Housing for the rotor pair of an oil-injected screw compressor. Datum: male axis in the mounting face; x along it, y toward the female axis at y 55, z up.

- Rotors: x 32 to 130, tip radii 35 (male) and 34.46; shafts through the inlet end wall 30 mm (male) and 27.
- Roller bearings: 52 mm outside, to x 18 (male); 47 mm, to x 14.
- Frame: M10 at y −48 and 103, z ±43.
- Front cover: M6 at (y, z) (−38, 0), (93, 0), (0, ±38), (55, ±38); takes oil at (−34, −22), from an M6 jet in the housing.
- End casing, x 130: M8 at (−48, 0), (103, 0), (0, ±48), (55, ±48); 8 mm dowels at (27.5, 39), (92, −24); oil feed at (−34, −22), from another M6 jet; 5 mm return at (27.5, 29).
- Inlet valve, z 56: 44 mm mouth at x 54, y 27.5; M6 on 76 x 30.
- Oil, y −58: G3/8 at x 80, z −22; scavenge G1/8 at x 94, z 8.

At most 14 bar and 110 °C. 800 yearly.

Rotor tips that clear the wall by hundredths need a body that is stiff and stays put: cast iron, sand cast, stress-relieved and then bored.

The rotor bores are 70.12 and 69.04 mm, which leaves 0.06 mm at the tips. Round them the wall is 8 mm. At 14 bar a closed ring would carry 1.4 · 35/7.9 = 6 MPa. But the bores run into each other, so 1.4 · 55 = 77 N on each mm of length pushes the waist apart and bends the wall. In a slice without help from the ends that is about 1270 N·mm per mm beside the waist, or 6 · 1270/7.9² = 120 MPa. This is about half the strength of grade 250 iron, so strength counts as well as stiffness: the housing needs that grade, and a pressure test at 1.5 · 14 = 21 bar.

The mould parts through both rotor axes, and the outside has 1.5° of draft. One core forms the inlet, from the 44 mm mouth down to the port in the end wall. Faces that are machined carry 2.5 mm of stock.

A 5 mm gallery runs the whole length and feeds the bearings at both ends. The G3/8 port opens into it and goes on, through a 2.5 mm nozzle, to the male rotor. The mounting flange is about 16 mm thick, with its M10 threads cut right through.

CAD program (build123d, mm):

```python
"""Rotor housing."""

from collections import namedtuple
from math import acos, cos, degrees, radians, tan
from build123d import *

X, Y, Z = Vector(1, 0, 0), Vector(0, 1, 0), Vector(0, 0, 1)


def on(point, z_dir=Z, x_dir=None):
    """The place at a point whose z axis runs along z_dir."""
    z_dir = Vector(z_dir).normalized()
    x_dir = x_dir if x_dir is not None else Y if abs(z_dir.X) > 0.5 else X
    return Plane(Vector(point), x_dir, z_dir).location


Thread = namedtuple("Thread", "d pitch stud port")
G18 = Thread(9.73, 0.907, 7, 8.5)
G38 = Thread(16.66, 1.337, 11, 13.5)
M6 = Thread(6, 1, 8, 12)
M8 = Thread(8, 1.25, 12, 12)
M10 = Thread(10, 1.5, 15, 15)
DRAFT, CAST_R, STOCK = 1.5, 3, 2.5  # sand castings: draft, fillets and machining stock
ROTOR_GAP = 55
MALE_LOBES = 4
FEMALE_LOBES = 6
ROTOR_X = 32
ROTOR_L = 98
MALE_PITCH_R = ROTOR_GAP * MALE_LOBES / (MALE_LOBES + FEMALE_LOBES)
FEMALE_PITCH_R = ROTOR_GAP - MALE_PITCH_R
LOBE_H = 13
ROOT_H = 1.5
FLANK_PLAY = 0.04
TIP_PLAY = 0.06
MALE_R, FEMALE_R = MALE_PITCH_R + LOBE_H + TIP_PLAY, FEMALE_PITCH_R + ROOT_H - FLANK_PLAY + TIP_PLAY  # the housing's bores
Bearing = namedtuple("Bearing", "bore outside width race shoulder x")  # race: over the inner ring; shoulder: of the rotor; x: where the inlet end's ring begins
NU205, NU204 = Bearing(25, 52, 15, 31.5, 30, 3), Bearing(20, 47, 14, 26.5, 27, 0)
SHAFT_PLAY = (1, 0.2)
MID = ROTOR_GAP / 2
HOUSING_L = ROTOR_X + ROTOR_L
BARREL_R = 43
JOINT_R = 47
LUG_R = 9
LUG_LEAN = 65
FLANGE_W = ROTOR_GAP + 130
FLANGE_T = 16
ROTOR_AXES = [(0, 0), (ROTOR_GAP, 0)]
FLANGE_BOLTS = [(y, z) for y in (-48, ROTOR_GAP + 48) for z in (-43, 43)]
COVER_BOLTS = [(-38, 0), (ROTOR_GAP + 38, 0), *[(y, z) for y in (0, ROTOR_GAP) for z in (-38, 38)]]
CASING_BOLTS = [(-48, 0), (ROTOR_GAP + 48, 0), *[(y, z) for y in (0, ROTOR_GAP) for z in (-48, 48)]]
JET_L = 8
DOWEL, DOWELS, GALLERY, OIL_RETURN = (8, 20), [(MID, 39), (ROTOR_GAP + 37, -24)], (-34, -22), (MID, 29)
INLET_X, INLET_Z, INLET_PAD, INLET_BOLTS, INLET_D = 54, 56, (92, 64), (76, 30), 44
INLET_ARC_R, INLET_ARC_W, INLET_ARC_DEPTH, INLET_ARCS = 25.5, 13, 6, [(25, 245), (155, -185)]  # round the male and the female axis: start and sweep
OIL_PAD_X, OIL_PAD_Y, OIL_PAD_Z, OIL_PAD_R = (65, 105), -58, (-36, 19), 10
INJECTION, SCAVENGE = (80, OIL_PAD_Y, GALLERY[1]), (94, OIL_PAD_Y, 8)  # both feed a male groove that has left the inlet port
OIL_FEED_D, NOZZLE_D = 6, 2.5


def block(x0, x1, y0, y1, z0, z1, mode=Mode.ADD):
    add(Solid.make_box(x1 - x0, y1 - y0, z1 - z0, Plane((x0, y0, z0))), mode=mode)


def boss(d, points, way, length, mode=Mode.ADD):
    add([Solid.make_cylinder(d / 2, length, Plane(on(p, way))) for p in points], mode=mode)


def bore(d, points, way, depth):
    """Through holes, or blind ones with a flat floor."""
    boss(d, points, way, depth, Mode.SUBTRACT)


Cut = namedtuple("Cut", "kind d points way depth pitch", defaults=(0,))


def drilled(d, points, way, depth):
    return [Cut("drill", d, points, way, depth)]


def sunk(d, points, way, depth):
    return [Cut("flat", d, points, way, depth)]


def lead_in(d, points, way, width):
    return [Cut("chamfer", d, points, way, width)]


def fitted(d, points, way, depth, lead=0.5):
    """Bored; or reamed, if it is small."""
    return [*drilled(round(d - 0.2, 1), points, way, depth + 1) * (d <= 13), Cut("fit", d, points, way, depth), *lead_in(d, points, way, lead) * bool(lead)]


def core_size(thread):
    return round(thread.d - thread.pitch, 1) if thread.d < 14 else round(2 * (thread.d - thread.pitch)) / 2


def threaded(thread, points, way, depth, deeper=None):
    """A thread, drilled three pitches deeper."""
    core = (drilled if thread.d < 26.5 else sunk)(core_size(thread), points, way, depth + (deeper or round(3 * thread.pitch)))
    return [*core, Cut("tap", thread.d, points, way, depth, thread.pitch)]


def tapped_through(thread, points, way, thickness):
    """The tap goes two pitches past the wall."""
    return threaded(thread, points, way, round(thickness + 2 * thread.pitch + 0.5), round(1.5 * thread.pitch + 0.5))


def ported(thread, point, way, passage, depth):
    """A pipe thread with room for the tap, and the passage behind it."""
    return threaded(thread, [point], way, thread.port, round(2 * thread.pitch)) + drilled(passage, [point], way, depth)


def machine(holes):
    for kind, d, points, way, depth, _ in holes:
        tip = {"drill": [(d / 2, depth), (0, depth + 0.3 * d)], "chamfer": [(d / 2, depth), (0, depth)]}.get(kind)
        if tip:
            mouth = d / 2 + depth * (kind == "chamfer")
            hole = Solid.revolve(Face(Wire.make_polygon([(r, 0, z) for r, z in [(0, 0), (mouth, 0), *tip]])), 360, Axis.Z)
            add([on(p, way) * hole for p in points], mode=Mode.SUBTRACT)
        else:
            bore(d, points, way, depth)


def prism(corners, place, height, radius=0, mode=Mode.ADD):
    with BuildSketch(Plane(place)) as outline:
        Polygon(*corners, align=None)
        if radius:
            fillet(outline.vertices(), radius)
    extrude(outline.sketch, height, dir=Plane(place).z_dir, mode=mode)


def corners(size, z=0):
    return [(sx * size[0] / 2, sy * size[1] / 2, z) for sx in (-1, 1) for sy in (-1, 1)]


def at_x(x, points):
    return [(x, y, z) for y, z in points]


def twin(radius, lugs=(), swells=(), chest=(), waisted=False):
    """The outline round both rotors, in y and z. Lugs stand out from it; swells, each a place and a radius, run into it on tangents."""
    with BuildSketch(mode=Mode.PRIVATE) as outline:
        with Locations(ROTOR_AXES if waisted else [(MID, 0)]):
            Circle(radius) if waisted else SlotCenterToCenter(ROTOR_GAP, 2 * radius)
        for place, r in [*[(place, LUG_R) for place in lugs], *swells]:
            tip, axis = Vector(place), Vector(ROTOR_GAP * (place[0] > MID), 0)
            lean = LUG_LEAN if place in lugs else degrees(acos((radius - r) / (tip - axis).length))
            left, right = ((tip - axis).normalized().rotate(Axis.Z, side * lean) for side in (1, -1))
            foot = r + (tip - axis).length * cos(radians(lean))
            with Locations(tip):
                Circle(r)
            Polygon(axis, axis + right * foot, tip + right * r, tip + left * r, axis + left * foot, align=None)
        if chest:
            Polygon(*chest, align=None)
        rim = outline.wire().order_edges()
        kinks = [outline.vertices().sort_by_distance(a @ 1)[0] for a, b in zip(rim, rim[1:] + rim[:1]) if (a % 1).get_angle(b % 0) > 5]
        if kinks:
            fillet(kinks, 15 if waisted else 6)
    return outline.face()


def joint_face(chest=()):
    """The outline where the housing meets the end casing; the lugs take screws, dowel and oil gallery."""
    return twin(JOINT_R, CASING_BOLTS, [(DOWELS[1], LUG_R), (GALLERY, LUG_R + 3)], chest)


def wall(outline, x0, x1):
    """A cast wall across x, which thins by the draft above and below the parting at z = 0. x0 and x1 hold at its top and bottom."""
    box = outline.bounding_box()
    high = max(box.max.Y, -box.min.Y) + 1
    swell = high * tan(radians(DRAFT))
    with BuildPart(mode=Mode.PRIVATE) as p:
        extrude(Plane.YZ.offset(x0 - 5) * outline, x1 - x0 + 10, dir=X)
        prism([(x0 - swell, 0), (x0, -high), (x1, -high), (x1 + swell, 0), (x1, high), (x0, high)], on((0, box.max.X + 1, 0), -Y), box.size.X + 2, mode=Mode.INTERSECT)
    return p.part


def lozenge(size, radius, centre=(0, 0)):
    """A rectangle whose sides lean in by the draft from its middle line."""
    (w, h), swell = (s / 2 for s in size), size[1] / 2 * tan(radians(DRAFT))
    with BuildSketch(mode=Mode.PRIVATE) as outline:
        with Locations(centre):
            Polygon((-w - swell, 0), (-w, -h), (w, -h), (w + swell, 0), (w, h), (-w, h), align=None)
        fillet(outline.vertices().filter_by(lambda v: abs(v.Y - centre[1]) > 1), radius)
    return outline.face()


def blend(p, piece):
    """Adds a boss, pad or wall to a casting, with a fillet where they meet."""
    before = p.part
    add(piece)
    fillet([edge for edge in new_edges(before, piece, combined=p.part) if edge.is_interior], CAST_R)


def face_off(point, way):
    split(bisect_by=Plane(point, z_dir=way), keep=Keep.BOTTOM)


def rotor_housing_casting():
    """Parted through both rotor axes; solid, with its stock."""
    (low, high), top, across = OIL_PAD_Z, INLET_Z + STOCK, Rot(0, 0, 90)
    with BuildPart() as p:
        extrude(Plane.YZ * twin(BARREL_R, swells=[(GALLERY, LUG_R - 1)], waisted=True), HOUSING_L, dir=X)
        with BuildSketch(mode=Mode.PRIVATE) as oil_pad:
            Polygon(*[(-x - side * abs(z) * tan(radians(DRAFT)), z) for x, side in zip(OIL_PAD_X, (1, -1)) for z in (low, 0, high)[::side]], align=None)
            fillet(oil_pad.vertices().filter_by(lambda v: abs(v.Y) > 1), OIL_PAD_R)
        blend(p, across * wall(oil_pad.face(), OIL_PAD_Y - STOCK, -8))
        with BuildSketch(mode=Mode.PRIVATE) as inlet_pad:
            RectangleRounded(INLET_PAD[0] + 2, INLET_PAD[1] + 2, 8)
        blend(p, Pos(INLET_X, MID, 20) * Solid.extrude_taper(inlet_pad.face(), Z * (top - 20), DRAFT))
        blend(p, wall(lozenge((FLANGE_W, 2 * top), 15, (MID, 0)), -STOCK, FLANGE_T - 1))
        blend(p, wall(joint_face(), HOUSING_L - FLANGE_T + 1, HOUSING_L + STOCK))
    return p.part


def inlet_chamber():
    """Left by the core: the mouth over the cusp, and the port in the end wall of both bores."""
    with BuildPart() as p:
        with BuildSketch(Plane.YZ.offset(ROTOR_X - INLET_ARC_DEPTH)):
            for centre, (start, sweep) in zip(ROTOR_AXES, INLET_ARCS):
                with BuildLine(mode=Mode.PRIVATE):
                    arc = CenterArc(centre, INLET_ARC_R, start, sweep)
                SlotArc(arc, INLET_ARC_W)
        extrude(amount=2 * INLET_ARC_DEPTH)
        fillet(p.edges().group_by(Axis.X)[0], 2.5)
        boss(INLET_D, [(INLET_X, MID, 16)], Z, INLET_Z)
    return p.part


def bearing_seat(bearing, y):
    depth = bearing.x + bearing.width
    return [*sunk(bearing.outside - 8, [(0, y, 0)], X, depth + 2), *sunk(bearing.shoulder + SHAFT_PLAY[0], [(0, y, 0)], X, ROTOR_X + 1), *fitted(bearing.outside, [(0, y, 0)], X, depth)]


HOUSING_GALLERIES = [*drilled(5, at_x(HOUSING_L, [GALLERY]), -X, HOUSING_L), *drilled(5, at_x(HOUSING_L, [OIL_RETURN]), -X, HOUSING_L - INLET_X - INLET_D / 2 + 2)]
HOUSING_HOLES = [
    *fitted(2 * MALE_R, [(HOUSING_L, 0, 0)], -X, ROTOR_L, 0),
    *fitted(2 * FEMALE_R, [(HOUSING_L, ROTOR_GAP, 0)], -X, ROTOR_L, 0),
    *bearing_seat(NU205, 0),
    *bearing_seat(NU204, ROTOR_GAP),
    *ported(G38, INJECTION, Y, OIL_FEED_D, GALLERY[0] - INJECTION[1]),  # opens into the gallery at the vessel's pressure
    *drilled(NOZZLE_D, [INJECTION], Y, 34),  # the nozzle lies behind the gallery and passes 9 l/min
    *ported(G18, SCAVENGE, Y, 4, 26),
    *threaded(M6, at_x(0, [GALLERY]), X, JET_L),
    *threaded(M6, at_x(HOUSING_L, [GALLERY]), -X, JET_L),
    *drilled(4, [(NU205.x + NU205.width, -18, -7)], X, 10),
    *tapped_through(M10, at_x(0, FLANGE_BOLTS), X, FLANGE_T),
    *tapped_through(M8, at_x(HOUSING_L, CASING_BOLTS), -X, FLANGE_T + 1),
    *fitted(DOWEL[0], at_x(HOUSING_L, DOWELS), -X, DOWEL[1] / 2),
    *threaded(M6, at_x(0, COVER_BOLTS), X, 10),
    *threaded(M6, [(INLET_X + x, MID + y, z) for x, y, z in corners(INLET_BOLTS, INLET_Z)], -Z, M6.port + 1),
]

with BuildPart() as p:
    add(rotor_housing_casting())
    add(inlet_chamber(), mode=Mode.SUBTRACT)
    face_off((0, 0, 0), -X)
    face_off((HOUSING_L, 0, 0), X)
    block(0, HOUSING_L - FLANGE_T - 6, -80, 130, INLET_Z, INLET_Z + 10, Mode.SUBTRACT)
    block(OIL_PAD_X[0] - 5, OIL_PAD_X[1] + 5, OIL_PAD_Y - 10, OIL_PAD_Y, OIL_PAD_Z[0] - 5, OIL_PAD_Z[1] + 5, Mode.SUBTRACT)
    machine(HOUSING_HOLES + HOUSING_GALLERIES)

result = p.part
```
